We need a hanger for the fixed pivot of a lever inside a vacuum gate valve. Measure from the pivot's axis and the valve's middle plane.

- A bronze bush, 10.03 mm outside and 5 mm long, carries the pivot pin 2 to 7 mm from the middle plane.
- The lever swings beside it, 8 to 14 mm from that plane. Within 20 mm of the pivot it rises no higher than 25 mm.
- The bonnet's flat underside is 43 mm above the pivot. It has two M5 threads, 13 mm either side of the pivot and 11.7 mm from the middle plane.
- The body's wall is 17 mm from the middle plane. A moving crosshead comes within 28 mm of the pivot on one side; a track stands 26 mm away on the other.

If the gate blocks, the lever pulls with 1.0 kN sideways and 1.1 kN down together. Ultra-high vacuum, 150 °C bake, no grease. Make it for 600 a year.

A plain flat hanger would have no room for M5 screws in its 5 mm edge. This bracket is L-shaped instead. A 5 mm web holds the bush, and a foot, 14 mm deep, reaches out over the lever. The screws then stand 11.7 mm from the middle plane, 7.2 mm outside the bush's middle, where the lever pulls. The foot therefore pries on its outer edge, and the two screws together take 1.1 × 11.5/4.3 = 2.9 kN.

The foot is 40 mm long, to resist tipping. It rocks about one end, 33 mm from the far screw: (1.0 × 43 + 1.1 × 20)/33 = 2.0 kN, which an M5 screw holds. It is 6 mm thick, so its underside stays 12 mm above the lever. It leaves 8 mm to the crosshead and 6 mm to the track.

The web widens from the rounded end at the pivot to the full length of the foot, where the sideways force bends it most.

It is milled from solid 304. Web and foot are one piece, so there is no weld to distort the bush's bore.

CAD program (CadQuery, mm):

```python
"""Pivot bracket.

The origin is on the pivot's axis, at the web's inner face, 2 mm from the valve's middle plane.
Y points up to the bonnet and Z out to the body's wall. TOP and PIVOT count from the axis of the valve's bore.
"""

import cadquery as cq

TOP = 380
BONNET_T = 11
ROOF = TOP - BONNET_T
PIVOT = (-85, 326)
LINK_T = 5
BUSH_D = 10
FOOT_L = 40
FOOT_W = 14
FOOT_T = 6
LUG_R = 10
FOOT_SCREW = (13, 9.7)
FOOT_HOLE = 5.3

drop = ROOF - PIVOT[1]

lug = (
    cq.Workplane("XY")
    .polyline([
        (-LUG_R, -LUG_R),
        (LUG_R, -LUG_R),
        (FOOT_L / 2, drop - FOOT_T),
        (-FOOT_L / 2, drop - FOOT_T),
    ])
    .close()
    .extrude(LINK_T)
    .edges("|Z and <Y")
    .fillet(LUG_R)
    .faces(">Z")
    .workplane(origin=(0, 0, 0))
    .hole(BUSH_D)
)

foot = (
    cq.Workplane("XZ", origin=(0, drop, 0))
    .center(0, FOOT_W / 2)
    .rect(FOOT_L, FOOT_W)
    .extrude(FOOT_T)
    .copyWorkplane(cq.Workplane("XZ", origin=(0, drop, 0)))
    .pushPoints([(k * FOOT_SCREW[0], FOOT_SCREW[1]) for k in (-1, 1)])
    .circle(FOOT_HOLE / 2)
    .cutBlind(FOOT_T)
)

result = lug.union(foot)
```
